This part closes the rear of a 50 mm air cylinder and takes the piston's blow at the end of its stroke. Depths are measured inward from the body's rear face.

- Seat bore 52 mm, with a shoulder 11.2 deep. A 1.5 mm O-ring lies in the bore's wall, centred 8.9 deep.
- A 52 x 2 circlip holds the part from behind, with its front face 6.5 deep. Its eyes reach in to a 41.5 mm circle.
- The part carries a urethane bumper: 42 outside, 28.1 bore, 5 thick, with an inner lip at its back, 26.8 bore and 1 thick. The bumper's back lies 11 deep.
- The piston's screw head, 16 mm across, comes to 12 deep, and to 9.5 when the bumper is fully squeezed.
- Blow 7.5 kN (estimate); air 1.0 MPa.
- Nothing may stand out of the rear face. 1,200 a year.

The blow enters through the bumper near the middle and leaves through the circlip at the rim, so the part works as a plate in bending. I turn it from 6061-T6 bar in two chuckings and anodise it.

The flange is 51.9 mm across and 4.5 thick, which fills the room between shoulder and circlip with 0.2 mm of end play. A 32 mm hub behind it stiffens the centre. A sharp corner where the two meet would concentrate the bending, so a 4.5 mm radius blends them. It ends at 41 mm, just inside the circlip's eyes.

In front, a 28 mm hub carries the bumper, whose lip snaps into a groove at the hub's foot. A pocket 18 mm wide and 4.5 deep clears the screw head by 0.5 mm with the bumper fully squeezed. The rim's front edge is tapered to enter the O-ring without cutting it.

The part in build123d (millimetres):

```python
"""Rear cover. Its origin is the middle of the front hub's face, 13.5 deep in the body, and x points to the rear."""

from build123d import *

STROKE = 150
BODY_L = STROKE + 44
SLIP = 0.1
LEAD, BREAK = 0.5, 0.3  # lead-in chamfer, broken edge
SEAL_LEAD = (0.4, 0.7)  # 30 degree lead-in for seals: across, along
COVER_SEAT = 52
CLIP_T = 2
REAR_LIP = 4.5
BUMPER_HUB = 28
BUMPER_T = 5
BUMPER_PROUD = 2.5
BUMPER_ROOT = 26.8
BUMPER_GROOVE_W = 1.2
HUB = 32
REAR_HUB_R = 4.5  # blends the rear cover's hub into the flange that the piston strikes, and ends inside the retaining ring's eyes
COLLAR_PLUG_L = 9
COLLAR_L = COLLAR_PLUG_L + BUMPER_T - BUMPER_PROUD
PISTON_L = 14
PISTON_HOME = COLLAR_L + BUMPER_PROUD + STROKE
REAR_COVER_X = PISTON_HOME + PISTON_L + BUMPER_PROUD
HEAD_ROOM, HEAD_ROOM_DEPTH = 18, 4.5


def land(x0, x1, d, front=0.0, rear=0.0):
    """A diameter from x0 to x1 with a 45 degree chamfer at either end; negative chamfers open a bore."""
    start = [(x0, d - 2 * front), (x0 + abs(front), d)] if front else [(x0, d)]
    return start + ([(x1 - abs(rear), d), (x1, d - 2 * rear)] if rear else [(x1, d)])


REAR_CLIP_X = BODY_L - REAR_LIP - CLIP_T
REAR_FLANGE_X = REAR_COVER_X - BUMPER_PROUD + BUMPER_T
REAR_COVER_OUT = [(x - REAR_COVER_X, d) for x, d in (
    *land(REAR_COVER_X, REAR_FLANGE_X, BUMPER_HUB, LEAD),
    (REAR_FLANGE_X, COVER_SEAT - SLIP - 2 * SEAL_LEAD[0]), *land(REAR_FLANGE_X + SEAL_LEAD[1], REAR_CLIP_X, COVER_SEAT - SLIP, 0, BREAK),
    *land(REAR_CLIP_X, BODY_L - LEAD, HUB, 0, LEAD),
)]
REAR_BUMPER_GROOVE = (REAR_FLANGE_X - REAR_COVER_X - BUMPER_GROOVE_W, REAR_FLANGE_X - REAR_COVER_X, BUMPER_ROOT)


def half_section(outside, inside=None):
    """What is revolved about x: between the outside and the inside, or the axis."""
    inside = inside or [(outside[0][0], 0), (outside[-1][0], 0)]
    with BuildSketch() as sketch:
        Polygon(*[(x, d / 2) for x, d in inside + outside[::-1]], align=None)
    return sketch.sketch


def outer_groove(x0, x1, d):
    return half_section(land(x0, x1, 2 * d), land(x0, x1, d))


def hole(*outline):
    """A cutter that goes down along -z through the (depth, diameter) given."""
    with BuildPart() as cutter:
        with BuildSketch(Plane.XZ):
            Polygon((0, -outline[-1][0]), *[(d / 2, -depth) for depth, d in outline[::-1] if d], (0, -outline[0][0]), align=None)
        revolve(axis=Axis.Z)
    return cutter.part


def facing(normal, points):
    """Places on a face with that outward normal."""
    return Locations(*[Plane(point, z_dir=normal).location for point in points])


FRONT = (-1, 0, 0)

with BuildPart() as cover:
    with BuildSketch() as section:
        add(half_section(REAR_COVER_OUT))
        fillet(section.vertices().sort_by_distance((REAR_CLIP_X - REAR_COVER_X, HUB / 2))[0], REAR_HUB_R)
    revolve(axis=Axis.X)
    revolve(outer_groove(*REAR_BUMPER_GROOVE), Axis.X, mode=Mode.SUBTRACT)
    with facing(FRONT, [(0, 0, 0)]):
        add(hole(*land(0, HEAD_ROOM_DEPTH, HEAD_ROOM)), mode=Mode.SUBTRACT)

result = cover.part
```
